- Purpose: the threaded seat for a levelling foot under a 36 kg bench machine.
- It is fixed to a 5 mm stainless 304 plate with an 11 mm hole. Heights count from the plate's underside.
- The foot has an M8 stud 14 mm long. Screwed home, its 50 mm rubber body must lie flat on the underside.
- For levelling, the foot screws out by 5 mm and must still hold on 8 mm of thread.
- A base wall stands 9 mm from the stud's axis on one side. Above, there are 57 mm of free height.
- Worst load: 180 N upward through the stud, with the machine rocking on two feet.
- Wet wiping; the thread may be damp for long periods.
- Quantity: 800 a year.

The plate alone would give the stud only 5 mm of thread, so the boss adds length. It is turned from 16 mm stainless 304 bar, which needs no turning on the outside and leaves 1 mm to the wall.

A 10.8 mm pin drops into the plate's hole and a shoulder rests on top, so the boss stands square for welding. The pin is 4.5 mm long and ends 0.5 mm above the underside. The foot therefore seats on the plate, not on the boss.

The M8 thread runs right through, 14.5 mm. Screwed home, the stud engages 13.5 mm; screwed out by 5 mm, it keeps 8.5 mm.

A foot that is screwed out pushes the boss off its shoulder, so the weld carries the load. Beside the wall there is no room for a bead, so the weld leaves out a quarter of the 50 mm circumference there. Even a 1 mm throat round the rest sees under 5 MPa at 180 N.

CAD program (FreeCAD, mm):

```python
"""Foot boss. z = 0 is its shoulder, on the plate's top, 5 mm above the plate's underside."""

import FreeCAD as App
import Part
from FreeCAD import Vector

EDGE = 0.5  # broken edge
CORNER_T = 5
BOSS_D, BOSS_H, BOSS_PIN = 16, 10, 11

pin = BOSS_PIN / 2 - 0.1

profile = Part.makePolygon([
    Vector(4, 0, EDGE - CORNER_T),
    Vector(pin, 0, EDGE - CORNER_T),
    Vector(pin, 0, 0),
    Vector(BOSS_D / 2, 0, 0),
    Vector(BOSS_D / 2, 0, BOSS_H - EDGE),
    Vector(BOSS_D / 2 - EDGE, 0, BOSS_H),
    Vector(4, 0, BOSS_H),
    Vector(4, 0, EDGE - CORNER_T),
])

result = Part.Face(profile).revolve(Vector(0, 0, 0), Vector(0, 0, 1), 360)
Part.show(result)
```
